This is the body of a spring balancer on a robot's shoulder. It swings on two trunnion pins while a rod pulls out of its front. Measure along the rod from the trunnion axis.

- Two pins with 50 mm journals, 20 mm long, run in bushes 55 mm outside. The pins' shoulders stand 337 mm apart.
- Springs of 270 mm outside diameter push on the front plate with up to 40 kN; that plate begins at +365 and has four screws M12 at (±85, ±152).
- The piston, 278 mm across, goes back to -199. A light rear plate with the same screw pattern closes that end.
- The drum must swing inside a saddle of 205 mm radius.

It rides on the robot, so keep it light. It gets splashed. Quantity: 500 a year.

The load path is short: front screws, wall, trunnions. Over a wall of 10 mm the 40 kN pull is only 40,000 / (π × 308 × 10) = 4 MPa, so aluminium A356 carries it at about 40% of iron's weight. Sand casting suits the bosses and ribs.

The bore is 298 mm, and 286 at the trunnions, still 4 mm clear of the piston, so it stays as cast. The body runs from -205 to +365. Four ribs along the outside carry M12 threads, 30 mm deep at both ends; they stay within the saddle's 205 mm.

At the trunnions the wall thickens inside and out to a 23 mm band, with bosses 90 mm across. Their faces are 336 mm apart, which leaves 0.5 mm at each shoulder. Each bush sees 20 kN on 50 × 20 mm, or 20 MPa. Both seats are reamed in line, so the pins cannot bind.

CAD program (CadQuery, mm):

```python
"""Drum."""

import math
import cadquery as cq

PITCH = {12: 1.75}


def polar(r, degrees):
    return r * math.cos(math.radians(degrees)), r * math.sin(math.radians(degrees))


def corners(width, height):
    return [(i * width / 2, j * height / 2) for i, j in ((-1, -1), (1, -1), (1, 1), (-1, 1))]


def pear(plane, r1, r2, span):
    """A closed wire round two circles, the second one span away from the first."""
    a = math.degrees(math.acos((r1 - r2) / span))
    x, y = polar(r2, a)
    return (
        cq.Workplane(plane)
        .moveTo(*polar(r1, a))
        .threePointArc((-r1, 0), polar(r1, -a))
        .lineTo(span + x, -y)
        .threePointArc((span + r2, 0), (span + x, y))
        .close()
    )


DRUM_BOSS = 168
TRUNNION_D = 50
DRUM_D, DRUM_BORE, DRUM_REAR, DRUM_FRONT = 318, 298, -205, 365
TIE_SCREWS = corners(170, 304)
TIE_SCREW_D, TIE_SCREW_DEPTH = 12, 30
BUSH_WALL = 2.5
DRUM_ENDS = [
    cq.Plane((0, 0, DRUM_FRONT), (1, 0, 0), (0, 0, 1)),
    cq.Plane((0, 0, DRUM_REAR), (1, 0, 0), (0, 0, -1)),
]


def drum_casting():
    r, inner = DRUM_D / 2, DRUM_BORE / 2
    drum = (
        cq.Workplane("XZ")
        .polyline([
            (inner, DRUM_REAR), (r, DRUM_REAR),
            (r, -30), (r + 7, -27), (r + 7, 27), (r, 30),
            (r, DRUM_FRONT), (inner, DRUM_FRONT),
            (inner, 50), (inner - 6, 35), (inner - 6, -35), (inner, -50),
        ])
        .close()
        .revolve(360, (0, 0), (0, 1))
    )
    # root and crest of the belt round the trunnions
    for z, radius in ((30, 2), (27, 3)):
        drum = (
            drum.edges("%CIRCLE")
            .filter(lambda e: abs(abs(e.Center().z) - z) < 0.1)
            .fillet(radius)
        )
    for x, y in TIE_SCREWS:
        plane = cq.Plane((x, y, DRUM_REAR), (-x, -y, 0), (0, 0, 1))
        drum = drum.union(pear(plane, 13, 14, 10).extrude(DRUM_FRONT - DRUM_REAR))
    for s in (-1, 1):
        boss = cq.Workplane("XZ", origin=(0, s * DRUM_BOSS, 0)).circle(90 / 2).extrude(s * 18)
        drum = drum.union(boss)
    return drum


def make_drum():
    drum = drum_casting()

    # end plate screws: thread, then the core hole running on below it
    pitch = PITCH[TIE_SCREW_D]
    for end in DRUM_ENDS:
        screws = cq.Workplane(end).pushPoints(TIE_SCREWS)
        drum = drum.cut(screws.circle(TIE_SCREW_D / 2).extrude(-TIE_SCREW_DEPTH))
        screws = cq.Workplane(end).pushPoints(TIE_SCREWS)
        drum = drum.cut(screws.circle((TIE_SCREW_D - pitch) / 2).extrude(-TIE_SCREW_DEPTH - 2 * pitch))

    # trunnion bushes, in line
    bushes = cq.Workplane("XZ").circle(TRUNNION_D / 2 + BUSH_WALL).extrude(DRUM_BOSS + 1, both=True)
    return drum.cut(bushes)


result = make_drum()
```
